The front end of a 373 W DC motor carries the front bearing and hangs the whole motor on a NEMA 56C face. Distances run from that face into the motor.

- Reducer: recess 114.3 mm across and 4.5 mm deep. Four 3/8-16 screws on 149.2 mm at 45° reach 13.5 mm past the face.
- Frame tube: starts at 25 mm, 122 mm outside, with a 116 mm register 6.5 mm deep.
- Two M6 tie rods on a 94 mm circle, 135° and 315° from the terminal box, pull the motor together.
- Bearing 6203 (40 x 12 mm) from 2 to 14 mm on a 17 mm shaft. A spring pushes it forwards with 70 N.

The shaft is pushed sideways with 490 N, 32 mm ahead of the face. With the rear bearing 260 mm behind, this one takes 490 x 300/260 = 565 N. The motor weighs about 12 kg, centred 150 mm behind the face.

Condensate must drain if the motor is turned with its terminal box on top. No finger may get in. 3,000 a year.

Lugs, bosses and a hub on a thin bowl would mean much milling, so at 3,000 a year the shield is die cast in A380. Only the mating faces are turned: the C-face with its 114.23 mm pilot, the 115.93 mm spigot for the tube and the bearing seat.

The front wall is 4 mm thick and the skirt 7 mm, thinning to 5.7 mm at the tube. The hub leaves 4 mm round the bearing, whose 565 N makes only 565 / (40 x 12) = 1.2 MPa on the seat. The shaft passes an 18 mm hole, 0.5 mm clear all round.

The 3/8-16 threads run through lugs 15 mm deep, which use the screws' whole 13.5 mm. The lugs are cored from the face to keep the walls even.

The tie rods screw into blind M6 bosses, with 13.5 mm of thread because aluminium strips more easily than steel. Ribs lead their pull into the skirt. A 4 mm weep hole lies 180° from the terminal box, so it is on the lowest line when the box is on top. Only 14° to the side, it would keep back water about 1.2 mm deep. Between the hole and the end of the spigot, the skirt's draft still holds a little water, less than 0.5 mm deep.

The part in CadQuery (millimetres):

```python
"""Drive shield."""

import math
import cadquery as cq

DRAFT = 2
SLIP = 0.07
LEAD_IN = 1
UNC, PIPE = 9.525, 13.157  # 3/8-16 and R1/4
PITCH = {2.5: 0.45, 3: 0.5, 4: 0.7, 6: 1, UNC: 1.588, PIPE: 1.337}
TAP_DRILL = {2.5: 2.05, 3: 2.5, 4: 3.3, 6: 5, UNC: 8, PIPE: 11.8}
PILOT_D = 114.3
PILOT_H = 3.5
C_PCD = 149.2
B6203 = (17, 40, 12, 24.4)
MOTOR_D = 122
TUBE_AT = 25
REGISTER_D = 116
REGISTER_L = 6
FACE_D, FACE_T, LUG_W, LUG_R, LUG_H, WEEP_D, WEEP_AT = 165, 5, 20, 9.5, 15, 4, 17
SHIELD_ID, SHIELD_T, HUB_D, HUB_RELIEF, SHAFT_HOLE = 111, 4, 48, 33, 18
LAND_W = 15
LAND_H = 1
TIE_R = 47
TIE_ANGLE = 135
TIE_BOSS = 18
TIE_TAP = 13.5
FRONT_BEARING = 2


def polar(r, angle):
    return r * math.cos(math.radians(angle)), r * math.sin(math.radians(angle))


def bolt_circle(d, count=4, start=45):
    return [polar(d / 2, start + 360 * k / count) for k in range(count)]


def outline(*corners):
    """A polygon; a third number rounds that corner."""
    points = [c[:2] for c in corners]
    flat = cq.Sketch().polygon(points + points[:1])
    for x, y, r in (c for c in corners if len(c) == 3):
        flat = flat.reset().vertices(cq.selectors.NearestToPointSelector((x, y, 0))).fillet(r)
    return flat.reset()


def turn(*corners):
    """Revolves a section of (radius, z) corners about z."""
    return cq.Workplane("XZ").placeSketch(outline(*corners)).revolve(360, (0, 0, 0), (0, 1, 0))


def drill(places, d, depth):
    """The tool for holes going down from a workplane's points."""
    return places.circle(d / 2).extrude(-depth)


def level(z):
    return cq.Workplane("XY").workplane(offset=z)


def pads(places, sketch, height, taper):
    """A drafted pad of the sketch at each place."""
    pad = cq.Workplane("XY").placeSketch(sketch).extrude(height, taper=taper).val()
    return places.eachpoint(lambda loc: pad.moved(loc), True)


TIES = bolt_circle(2 * TIE_R, 2, TIE_ANGLE)


def radial(angle, z, out=0):
    """A place on the motor's skin, looking outward."""
    return cq.Workplane(
        cq.Plane(
            origin=(*polar(MOTOR_D / 2 + out, angle), z),
            xDir=(0, 0, -1),
            normal=(*polar(1, angle), 0),
        )
    )


WEEP_SEAT = radial(180, WEEP_AT, 0.3)  # the lowest line with the terminal box on top


def tie_boss():
    """Ribs lead the pull of the tie rods into a shield's wall."""
    rib = MOTOR_D / 2 - TIE_R - 3
    return cq.Sketch().circle(6.5).push([(rib / 2, 0)]).rect(rib, 4.5).reset().clean()


DRIVE_HUB = FRONT_BEARING + B6203[2] + LEAD_IN


def drive_shield_casting():
    r, inner, floor, top = MOTOR_D / 2, SHIELD_ID / 2, SHIELD_T - PILOT_H, TUBE_AT + REGISTER_L
    pilot, spigot = (PILOT_D - SLIP) / 2, (REGISTER_D - SLIP) / 2
    body = turn(
        (0, -PILOT_H), (pilot, -PILOT_H), (pilot, 0), (FACE_D / 2, 0), (FACE_D / 2, FACE_T), (r + 0.5, FACE_T, 1.5),
        (r, TUBE_AT), (spigot, TUBE_AT), (spigot, top), (inner, top), (inner - 1, floor + 5), (inner - 5, floor),
        (HUB_D / 2 + 0.7, floor, 2), (HUB_D / 2, DRIVE_HUB), (0, DRIVE_HUB),
    )
    lug = outline((-24, -LUG_W / 2), (0, -LUG_W / 2, LUG_R), (0, LUG_W / 2, LUG_R), (-24, LUG_W / 2))
    lugs = pads(level(FACE_T).polarArray(FACE_D / 2 - 0.2, 45, 360, 4), lug, LUG_H - FACE_T, DRAFT)
    # low lands run on from the lugs
    lands = (
        level(FACE_T)
        .polarArray(r - 1.5, 45, 360, 4)
        .rect(3 + 2 * LAND_H, LAND_W)
        .extrude(TUBE_AT - FACE_T - 1, taper=DRAFT / 2)
    )
    # cores out the lugs
    core = cq.Sketch().rect(8, LUG_W - 7).vertices().fillet(2).reset()
    cores = pads(level(0).polarArray(r + 3, 45, 360, 4), core, LUG_H - SHIELD_T, 2 * DRAFT)
    bosses = pads(level(floor).polarArray(TIE_R, TIE_ANGLE, 360, 2), tie_boss(), TIE_BOSS - floor, DRAFT / 2)
    return body.union(lugs).union(lands).cut(cores).union(bosses)


shield = drive_shield_casting()
for d, floor in ((B6203[1], FRONT_BEARING), (HUB_RELIEF, FRONT_BEARING - 1), (SHAFT_HOLE, -PILOT_H)):
    shield = shield.cut(drill(level(TUBE_AT), d, TUBE_AT - floor))
shield = shield.cut(
    cq.Workplane(
        obj=cq.Solid.makeCone(
            B6203[1] / 2, B6203[1] / 2 + LEAD_IN, LEAD_IN, pnt=cq.Vector(0, 0, DRIVE_HUB - LEAD_IN)
        )
    )
)
shield = shield.cut(drill(level(LUG_H).pushPoints(bolt_circle(C_PCD)), UNC, LUG_H))
# Blind threads, drilled three pitches deeper.
shield = shield.cut(drill(level(TIE_BOSS).pushPoints(TIES), 6, TIE_TAP))
shield = shield.cut(drill(level(TIE_BOSS).pushPoints(TIES), TAP_DRILL[6], TIE_TAP + 3 * PITCH[6]))
shield = shield.cut(drill(WEEP_SEAT, WEEP_D, 9))

result = shield
```
